The head of a 500 kg sheet lifter is held at one side by a welded bracket. This is the bracket's lower cross-piece, which joins the carrier's mounting flange to the head's back plate.

Lengths run from the flange's inner face, depths from the back plate's rear face.
- Flange at 0; an 8 mm end plate at 426 mm.
- The back plate lies against the front of this part from 118.5 mm to the end.
- Two 50 mm square uprights stand on top, centred at 25 and 91 mm, and cover depths 8 to 58 mm.
- M16 flange bolts pass in front and behind, their axes at depths -35 and 155 mm. They need 25 mm of spanner room.
- Height available: 66 mm.
- Loads at the back plate's near edge: 4 kN down, 5.7 kN sideways, 7 kN along the part toward the flange.
- All joints are welded, and both ends end up closed. 60 a year.

The loads bend the piece both ways over a free length of 118.5 mm, so a closed section suits it. I take S235 rectangular tube, 120 x 60 x 4 mm, sawn to 426 mm.

A depth of 120 mm sits midway between the bolt columns and leaves 35 mm to each bolt axis. The 8 mm corner radius lets the flat top begin just where the uprights do.

At the flange the stresses add up:
- down: 4 kN × 118.5 mm / 27 cm³ = 18 MPa
- sideways: 5.7 kN × 118.5 mm / 40 cm³ = 17 MPa
- along: 7 kN / 1335 mm² = 5 MPa
- along, off centre: the back plate pushes on the front wall, 60 mm from the tube's axis, which adds up to 7 kN × 60 mm / 40 cm³ = 10.5 MPa

That makes about 50 MPa at most, and the down load's twist adds only 5 MPa of shear: low enough for welded S235.

Plates close both ends, so the tube needs a way out for hot air during welding. Two holes in the front wall, 24 and 18 mm, give it. They lie 31 and 66 mm from the flange, clear of the back plate.

The part in build123d (millimetres):

```python
"""Low member. x runs from the flange's inner face; y = 0 is the middle of the depth, 60 mm behind the back plate's rear face, and z = 0 the middle of the height."""

from build123d import *

BRACKET_FROM, BRACKET_TO, BRACKET_DEEP, BRACKET_WALL, BRACKET_R = -316, 110, 120, 4, 8
LOW_MEMBER_H = 60
LOW_MEMBER_HOLES = [(31, 2, 24), (66, 6, 18)]  # from the flange, over the middle, diameter
UP = (Align.CENTER, Align.CENTER, Align.MIN)


def facing(origin, z, x=None):
    """A place whose z axis points the given way."""
    return Location(Plane(origin=origin, z_dir=z, x_dir=x))


def tube_section(w, h, wall, r, plane):
    with BuildSketch(plane) as sketch:
        RectangleRounded(w, h, r)
        RectangleRounded(w - 2 * wall, h - 2 * wall, r - wall, mode=Mode.SUBTRACT)
    return sketch.sketch


height = LOW_MEMBER_H
holes = [(*hole, -1) for hole in LOW_MEMBER_HOLES]

with BuildPart() as member:
    extrude(tube_section(BRACKET_DEEP, height, BRACKET_WALL, BRACKET_R, Plane.YZ), BRACKET_TO - BRACKET_FROM)
    for x, z, d, way in holes:
        with Locations(facing((x, 0, z), (0, way, 0))):
            Cylinder(d / 2, BRACKET_DEEP, align=UP, mode=Mode.SUBTRACT)

result = member.part
```
